Inside a solar connector's cable gland, one piece has to press a rubber seal onto the jacket and hold the cable against a pull. x = 0 is the face where the gland nut stops; the cable leaves towards −x.

- Housing: its tube ends at x = −9.5, with a bore of 10.5 mm there.
- Seal: flange 10 mm across, front face against x = −6.5, to be squeezed to 2 mm long; behind it a sleeve, 8.4 mm across, to x = −16.3.
- Nut: thread bore 12.4 mm, then a cone from 12 mm at x = −14 to 8 mm at x = −18. It ends its travel there.
- Jacket: 5.5 to 6.2 mm.
- Pull on the cable: 80 N.
- Outdoors, −40 to +85 °C; 1,000,000 a year.

The piece must flex at one end and stand firm at the other. I mould it in flame-retardant PA6.

A 12 mm collar stands on the end of the housing's tube and passes the nut's thread. In front of it a 1 mm spigot enters the bore to x = −8.5, which squeezes the seal's flange to exactly 2 mm however hard the nut is turned.

Behind the collar are eight fingers about 1 mm thick, parted by slots 6.5 mm long. Their tips are 9.9 mm over, and the cone is 8.5 mm there, so they close by 0.7 mm a side. That shortens the circle by 4.4 mm; the eight slots, 1 mm wide or more, have room for it.

The fingers press the seal, and claws at their tips hold the cable. The claws are 6.7 mm across when free and 5.3 mm when closed. They bite 0.1 mm into the thinnest jacket and 0.35 mm into a 6 mm one. I estimate 100 N and 170 N of grip, still to be tested.

CAD program (CadQuery, mm):

```python
"""Clamp ring. Drawn free. Its collar stands on the housing's stub; the nut's cone closes the fingers on the seal and their claws into the jacket."""

import cadquery as cq

CORE_DRAFT = 0.6
THREAD_L = 9.5
SEAT_D = 10.4
SEAT_X = -6.5
SEAL_D = 8.4
SEAL_END = -16.3
FLANGE_L = 2
RING_D, RING_BORE, RING_SEAT_D, RING_SEAT_L, RING_END = 10.6, 8.8, 12, 1, -17.5
FINGERS, FINGER_L, FINGER_GAP, FINGER_TIP_D = 8, 6.5, 1, 9.9  # the cone closes the tips by 0.7 a side
CLAW_D, CLAW_L = 6.7, 0.6  # 5.3 across when closed, for jackets of 5.5 to 6.2


def round_body(*steps):
    """A round body along x, from (x, diameter) steps."""
    points = [(steps[0][0], 0), *[(x, d / 2) for x, d in steps], (steps[-1][0], 0)]
    return cq.Workplane("XY").polyline(points).close().revolve(360, (0, 0, 0), (1, 0, 0))


def ring_bore():
    return round_body((SEAT_X - FLANGE_L, RING_BORE), (SEAL_END - 0.1, SEAL_D - 0.1), (RING_END + CLAW_L, CLAW_D), (RING_END, CLAW_D))


collar = -THREAD_L - RING_SEAT_L
ring = round_body((SEAT_X - FLANGE_L, SEAT_D - 0.2), (-THREAD_L, SEAT_D - 0.1), (-THREAD_L, RING_SEAT_D), (collar, RING_SEAT_D - 0.1),
                  (collar, RING_D), (RING_END + 0.5, RING_D - 0.2), (RING_END, FINGER_TIP_D))
ring = ring.cut(ring_bore())

gaps = (
    cq.Workplane("ZY", origin=(RING_END + FINGER_L, 0, 0))
    .polarArray(SEAL_D / 2, 180 / FINGERS, 360, FINGERS)
    .rect(3, FINGER_GAP)
    .extrude(FINGER_L, taper=-CORE_DRAFT)
)

result = ring.cut(gaps)
```
